The pump of a pool robot blows upward, and its jet of about 4.4 l/s must press the robot onto walls with 10 N. This piece guides that flow. The datum is the pump's axis at the top of the deck. A 66 mm impeller with a 22 mm hub turns at 3,000 rpm from -2 to +14 mm. The deck has a 75.4 mm hole, with screw bosses at (±31, ±31), and its front edge lies at y = 45. The motor's tower, 67 mm across, ends at -24, and a foam float round it, whose top lies at -36, must not rise by more than 0.5 mm. The float is pressed onto the tower by five pads 12 mm wide, at 18° from x and every 72° from there; between them its bore is 78 mm. An outlet grille with a 53 mm bore sits at +34.5; its frame needs two screw points at (±28, 58), 7 mm up. Water enters from the sides below the deck, where no 8 mm finger probe may reach the blades. 20,000 a year, always wet.

It is one ABS moulding with a 3 mm flange on the deck. The duct leaves 1.3 to 1.6 mm round the impeller. Above it the duct narrows to 53 mm round a closed 20 mm hub, an area of 1,890 mm², of which five 1.8 mm vanes leave 1,740. At 4.4 l/s that gives 1,000 x 0.0044² / 0.00174 = 11 N. The vanes straighten the swirl and carry the hub.

Below the deck hangs a cage of 25 bars. Its slots are 4.8 mm wide at the top and 5.4 at the bottom, because the bars taper for the mould, and both stop the probe. The bars end 0.3 mm above the float's top, and five of them stand over its pads, so they also hold the float down without a piece of its own.

Two ears on the flange carry the bosses for the grille's frame. The duct and the cage's slots widen downward, so the cover needs no slide.

The part in build123d (millimetres):

```python
"""Impeller cover. The brief's datum, the pump's axis at the top of the deck, lies at (0, -95, 222) here."""

import math
from build123d import *

UP = (0, 0, 1)
DOWN = (0, 0, -1)
SIDES = (1, -1)
CUT = Mode.SUBTRACT


def both(places):
    """Places on the right side, and their mirror images."""
    return [(side * x, *rest) for side in SIDES for x, *rest in places]


WALL = 3.0
THIN = 2.5
DRAFT = 0.6
BOSS, PILOT, CLEAR = 7.4, 2.7, 3.9                      # for 3.5 mm thread-forming screws
BOX_TOP = 124
LID_RIB = 16
PUMP_Y = -95
PUMP_DECK = 222
IMPELLER_R = 33
SHROUD_TOP = 256
CAGE_BARS = 25
SHROUD_SCREWS = both([(31, PUMP_Y - 31), (31, PUMP_Y + 31)])
CAP_SCREWS = both([(28, -37)])
CAP_TAB_Z = 229
GRILLE_R = 26.5


def lean(length, draft=DRAFT):
    return abs(length) * math.tan(math.radians(draft))


def rod(at, way, d, length):
    return Solid.make_cylinder(d / 2, length, Plane(at, z_dir=way))


def post(at, way, d, length, draft=DRAFT):
    """A drafted boss or core: d across at its free end, growing toward its root."""
    return Solid.make_cone(d / 2, d / 2 + lean(length, draft), length, Plane(at, z_dir=way))


def pilot_hole(at, way, d, depth):
    """A drafted core pin for a thread-forming screw."""
    return Solid.make_cone(d / 2 + 0.06, d / 2 + 0.06 - lean(depth), depth, Plane(at, z_dir=way))


def contour(points, r=0.0, grow=0.0, z=0.0):
    """A closed outline with corners of radius r (or a point's own, as its third number), moved outward by grow."""
    p = [Vector(x, y, z) for x, y, *_ in points]
    hand = math.copysign(1, sum(a.X * b.Y - b.X * a.Y for a, b in zip(p, p[1:] + p[:1])))
    corners = []
    for a, b, c, given in zip(p[-1:] + p, p, p[1:] + p[:1], points):
        u, v = (b - a).normalized(), (c - b).normalized()
        corner = b + Vector(u.Y + v.Y, -u.X - v.X) * (hand * grow / (1 + u.dot(v)))
        radius = given[2] if len(given) > 2 else r
        back = radius and (radius + grow * math.copysign(1, u.cross(v).Z * hand)) * abs(u.cross(v).Z) / (1 + u.dot(v))
        corners.append((corner - u * back, u, corner + v * back, back))
    edges = []
    for (start, way, end, back), following in zip(corners, corners[1:] + corners[:1]):
        if back:
            edges.append(Edge.make_tangent_arc(start, way, end))
        edges.append(Edge.make_line(end, following[0]))
    return Wire(edges)


def prism(points, z0, z1, draft=0.0, r=0.0, grow=0.0, on=Plane.XY):
    """An outline at z0, extruded to z1; it narrows by its draft on the way."""
    first = contour(points, r, grow, z0)
    solid = Solid.make_loft([first, contour(points, r, grow - lean(z1 - z0, draft), z1)], True) if draft else Solid.extrude(Face(first), (0, 0, z1 - z0))
    return solid.transform_shape(on.reverse_transform)


def rib(a, b, z0, z1, t, on=Plane.XY):
    """A drafted rib from a to b, t thick at its root z0."""
    n = Vector(a[1] - b[1], b[0] - a[0]).normalized() * (t / 2)
    return prism([(a[0] + n.X, a[1] + n.Y), (b[0] + n.X, b[1] + n.Y), (b[0] - n.X, b[1] - n.Y), (a[0] - n.X, a[1] - n.Y)], z0, z1, DRAFT, on=on)


def spun(profile, at=(0, 0, 0), way=UP):
    """A profile of (radius, height), revolved."""
    with BuildPart() as part:
        with BuildSketch(Plane.XZ):
            Polygon(*profile, align=None)
        revolve(axis=Axis.Z)
    return part.part.solid().transform_shape(Plane(at, z_dir=way).reverse_transform)


SHROUD_R, SHROUD_KNEE = IMPELLER_R + 1.5, 240
FLOAT_Z = (BOX_TOP + WALL + LID_RIB, 186)

flange = PUMP_DECK + WALL
with BuildPart() as cover:
    add(spun([(SHROUD_R + 1.4, PUMP_DECK - 7), (SHROUD_R + 2.6, PUMP_DECK - 7), (SHROUD_R + 3, PUMP_DECK), (48.5, PUMP_DECK), (48.5, flange), (SHROUD_R + 2.8, flange), (SHROUD_R + 2.5, SHROUD_KNEE + 1),
              (GRILLE_R + THIN, SHROUD_TOP), (GRILLE_R, SHROUD_TOP), (SHROUD_R - 0.2, SHROUD_KNEE), (SHROUD_R + 0.1, PUMP_DECK - 4)], (0, PUMP_Y, 0)))
    add(spun([(0, SHROUD_TOP), (10, SHROUD_TOP), (9.8, SHROUD_KNEE + 2), (8, SHROUD_KNEE + 2), (7.8, SHROUD_TOP - 2), (0, SHROUD_TOP - 2)], (0, PUMP_Y, 0)))
    vane = rib((9, 0), (SHROUD_R, 0), SHROUD_TOP, SHROUD_KNEE + 3, 1.8) & Solid.make_cone(SHROUD_R + 1, GRILLE_R + 1, SHROUD_TOP - SHROUD_KNEE, Plane((0, 0, SHROUD_KNEE)))
    add([Pos(0, PUMP_Y) * Rot(Z=turn) * vane for turn in range(18, 360, 72)])
    bar = rib((SHROUD_R + 1.5, -2.15), (SHROUD_R + 1.5, 2.15), PUMP_DECK - 4.5, FLOAT_Z[1] + 0.3, 2.4)     # slots of 4.8 to 5.4 keep a child's fingers out; the cage also holds the float down
    add([Pos(0, PUMP_Y) * Rot(Z=18 + 360 * k / CAGE_BARS) * bar for k in range(CAGE_BARS)])
    for x, y in CAP_SCREWS:     # ears for the screws of the grille's frame
        add(prism([(x - 6, -61), (x + 6, -61), (x + 4.5, y + 4.2, 4), (x - 4.5, y + 4.2, 4)], PUMP_DECK, flange))
        add([post((x, y, CAP_TAB_Z), DOWN, BOSS, 5), post((x, y, CAP_TAB_Z - 13), UP, BOSS, 7)])
    add([*(pilot_hole((x, y, CAP_TAB_Z), DOWN, PILOT, 11.5) for x, y in CAP_SCREWS), *(rod((x, y, PUMP_DECK), UP, CLEAR, WALL) for x, y in SHROUD_SCREWS)], mode=CUT)

result = cover.part
```
